Four of these planets share the output torque of a gearbox, which makes 20,000 a year.
- Each meshes with a 24-tooth sun and a fixed 72-tooth ring, module 0.8, 20°. Its centre runs 19.2 mm from the gearbox axis. Mesh play 0.08 mm; the mating teeth are each thinned by 0.04.
- It turns on a hard 8 mm pin through a caged set of needles, 8 × 12 × 10 mm, that has no outer ring.
- Pin load 650 N rated and 1,040 N at peak, half from each mesh; 450 rpm on the pin. Life 20,000 hours.
- Along the axis it has 10.6 mm between a 14 mm thrust washer and a flat wear washer, and needs 0.2 mm of play.
- Runs in grease.

With a 24-tooth sun in a 72-tooth ring, the planet gets (72 − 24)/2 = 24 teeth.

The needles have no outer ring, so the bore is their raceway: 12.01 mm, ground to Ra 0.2. That decides the steel and its treatment. 16MnCr5 is hobbed, then case-hardened 0.3 mm deep for bore and flanks alike. About 2.6 mm of metal remains between bore and tooth roots. The raceway's size and finish must be gauged on every piece, since the bearing's life hangs on them.

The teeth take the full width of 10.4 mm, because each mesh carries 521 N at peak: 521 / (10.4 × 0.8 × 0.34) = 184 MPa at the root. That width also leaves the 10 mm cage 0.4 mm, so the washers shut it in without pinching it. Tooth ends are chamfered 0.3 mm to slide into mesh.

The model, in build123d:

```python
"""Second planet."""

from math import acos, degrees, radians, tan
from build123d import *

SEAM = 0.3
PRESS = 0.02
MODULE, PRESSURE_ANGLE, THINNING = 0.8, 20, 0.04
RING_TEETH = 72
SUN_TEETH = {1: 18, 2: 24}
PLANET_TEETH = {s: (RING_TEETH - z) // 2 for s, z in SUN_TEETH.items()}
CUP_D, CUP_W, CUP_SUNK = 12, 8, 0.2  # the first planets' needle bearings HK0808
CAGE_D = 12
CAGE_W = 10
PLANET_BORE = {1: CUP_D - PRESS, 2: CAGE_D + 0.01}  # the cup's seat N6, and the cage's raceway G6
PLANET_W = {1: CUP_W + 2 * CUP_SUNK, 2: CAGE_W + 2 * CUP_SUNK}
PLANET_HUB_D, PLANET_HUB_H = 15, {1: 1.2, 2: 0}  # the first planets' hubs stand out on both sides of their teeth
ON_FLOOR = (Align.CENTER, Align.CENTER, Align.MIN)


def polar(radius, angle):
    return Vector(radius, 0).rotate(Axis.Z, angle)


def revolved(*corners):
    """A half section of (radius, z) or (radius, z, corner radius), turned about z."""
    with BuildPart() as body:
        with BuildSketch(Plane.XZ) as section:
            Polygon(*[c[:2] for c in corners], align=None)
            for r, z, radius in [c for c in corners if len(c) == 3]:
                fillet(section.vertices().sort_by_distance((r, z, 0))[0], radius)
        revolve(axis=Axis.Z)
    return body.part


def toothed(teeth, low, high, root, crest, thinning):
    """Involute flanks from radius low to high, joined by arcs through root and crest. A tooth lies on +x."""
    alpha = radians(PRESSURE_ANGLE)
    base = base_radius(teeth)
    half = 90 / teeth + degrees(tan(alpha) - alpha - thinning / (MODULE * teeth))
    radii = [low + (high - low) * (k / 4) ** 2 for k in range(5)]
    flank = [(r, half - degrees(tan(acos(base / r)) - acos(base / r))) for r in radii]
    up, down = [polar(r, -angle) for r, angle in flank], [polar(r, angle) for r, angle in flank]
    with BuildLine() as tooth:
        Spline(up)
        ThreePointArc(up[-1], polar(crest, 0), down[-1])
        Spline(down)
        ThreePointArc(down[0], polar(root, 180 / teeth), up[0].rotate(Axis.Z, 360 / teeth))
    with BuildSketch() as outline:
        make_face([place * edge for place in PolarLocations(0, teeth) for edge in tooth.edges()])
    return outline.sketch


def base_radius(teeth):
    return polar(MODULE * teeth / 2, PRESSURE_ANGLE).X


def tip_d(teeth):
    return MODULE * (teeth + 2)


def spur(teeth, low, high):
    """A gear between two heights, the ends of its teeth chamfered to slide into mesh."""
    tip = tip_d(teeth) / 2
    with BuildPart() as gear:
        extrude(toothed(teeth, base_radius(teeth), tip, MODULE * (teeth / 2 - 1.25), tip, THINNING), high + 1, both=True)
        add(revolved((0, low), (tip - SEAM, low), (tip + SEAM, low + 2 * SEAM), (tip + SEAM, high - 2 * SEAM), (tip - SEAM, high), (0, high)),
            mode=Mode.INTERSECT)
    return gear.part


stage = 2

seat, width = PLANET_BORE[stage] / 2, PLANET_W[stage]
with BuildPart() as gear:
    add(spur(PLANET_TEETH[stage], PLANET_HUB_H[stage], width - PLANET_HUB_H[stage]))
    Cylinder(PLANET_HUB_D / 2, width, align=ON_FLOOR)
    with Locations(Pos(Z=width), Rot(X=180)):
        CounterSinkHole(seat, seat + SEAM, counter_sink_angle=90)

result = gear.part
```
